Where a gearbox's 21.99 mm output shaft leaves the housing, a rotary seal for 30 mm needs a running surface, and the space between a locknut and the pinion has to be bridged. From the locknut's face, the seal's lip touches at 2.9 mm and the pinion begins at 12.9 mm; an end screw pulls the pinion toward the nut with up to 15 kN. The shaft turns at 1,200 rpm with grease inside and wood dust outside, no grease may creep out along the shaft, and 1,500 pieces a year are required.

The lip rubs on one narrow track at 1.9 m/s with dust about, so that track has to be hard and smooth. I turn the sleeve from 16MnCr5, case-harden it and grind the bore, both ends and the 30 mm outside; if it wears, it can be replaced without touching the shaft.

- It is 12.9 mm long and fills the space, so the end screw clamps it and it turns with the shaft.
- The 22 mm bore slides over the shaft with 0.01 mm to spare. Hardening can warp the ring by more than that, so the bore is ground afterwards. A groove inside, 2 mm wide and 1.2 mm deep, holds an O-ring that stops grease creeping along the shaft.
- The groove starts 7.5 mm from the locknut, well away from the lip's track, and leaves 2.8 mm of wall. There 15 kN gives 15,000 / 239 mm² = 63 MPa.
- The end that enters the seal first has a 0.8 mm chamfer, which spreads the lip without cutting it.

The model, in build123d:

```python
"""Seal sleeve."""

from functools import cache
from build123d import *

class Round(float):
    """A corner of a turned section that takes this radius in place of a chamfer."""


CORD_GROOVE_W = 2
CORD_GROOVE_DEPTH = 1.2
SEAL_D = 30
ENCODER_L, COVER_L, COVER_GASKET_T, REAR_SHIELD_L, HOUSING_L, FRONT_SHIELD_L = 70, 24.6, 0.4, 38, 177, 27
ADAPTER_L = 24
STEP_L = 13
BLOCK_L = 20
BARREL_L = 62
FLANGE_T = 12
FLANGE_PILOT_L = 10
PINION_GAP = 5
Z_COVER = ENCODER_L
Z_REAR_SHIELD = Z_COVER + COVER_L + COVER_GASKET_T
Z_HOUSING = Z_REAR_SHIELD + REAR_SHIELD_L
Z_FRONT_SHIELD = Z_HOUSING + HOUSING_L
Z_ADAPTER = Z_FRONT_SHIELD + FRONT_SHIELD_L
Z_STEP = Z_ADAPTER + ADAPTER_L
Z_BLOCK = Z_STEP + STEP_L
Z_BARREL = Z_BLOCK + BLOCK_L
Z_FLANGE = Z_BARREL + BARREL_L
Z_NOSE = Z_FLANGE + FLANGE_T + FLANGE_PILOT_L
Z_PINION = Z_NOSE + PINION_GAP
CUP_STOP_Z = 50
CUP_STOP_T = 4
TAPER_W = 15.1
Z_CUPS = Z_BARREL + CUP_STOP_Z
Z_LOCKNUT = Z_CUPS + CUP_STOP_T + TAPER_W
LOCKNUT_T = 7
Z_SEAL_SLEEVE, SLEEVE_SEAL_Z = Z_LOCKNUT + LOCKNUT_T, 7.5  # the end screw draws pinion and sleeve against the locknut
OUTPUT_D = 22
SEAL_SLEEVE_L = Z_PINION - Z_SEAL_SLEEVE
SEAL_SLEEVE_SECTION = [(OUTPUT_D, 0, 0.5), (SEAL_D, 0, 0.8), (SEAL_D, SEAL_SLEEVE_L, 0.3), (OUTPUT_D, SEAL_SLEEVE_L, 0.3)]


def outline_of(section):
    """A section's corners as (radius, z, arc centre or None), with chamfers and rounds worked in."""
    points, out = [Vector(c[0] / 2, c[1]) for c in section], []
    for k, (corner, here) in enumerate(zip(section, points)):
        if len(corner) == 2:
            out.append((here.X, here.Y, None))
            continue
        a, b = (here + (p - here).normalized() * float(corner[2]) for p in (points[k - 1], points[(k + 1) % len(points)]))
        centre = a + b - here
        out += [(a.X, a.Y, None), (b.X, b.Y, (centre.X, centre.Y) if isinstance(corner[2], Round) else None)]
    return out


def half_section(section):
    points = outline_of(section)
    with BuildSketch(Plane.XZ) as sketch:
        with BuildLine():
            for a, b in zip(points[-1:] + points, points):
                if b[2]:
                    centre, chord = Vector(b[2]), (Vector(a[:2]) + Vector(b[:2])) / 2
                    ThreePointArc(a[:2], centre + (chord - centre).normalized() * (Vector(a[:2]) - centre).length, b[:2])
                else:
                    Line(a[:2], b[:2])
        make_face()
    return sketch.sketch


def band(inner, outer, z, width):
    """The section of a plain ring or of a groove."""
    return half_section([(inner, z), (outer, z), (outer, z + width), (inner, z + width)])


@cache
def make_seal_sleeve():
    with BuildPart() as sleeve:
        revolve(half_section(SEAL_SLEEVE_SECTION), Axis.Z)
        revolve(band(OUTPUT_D - 1, OUTPUT_D + 2 * CORD_GROOVE_DEPTH, SLEEVE_SEAL_Z, CORD_GROOVE_W), Axis.Z, mode=Mode.SUBTRACT)
    return sleeve.part


result = make_seal_sleeve()
```
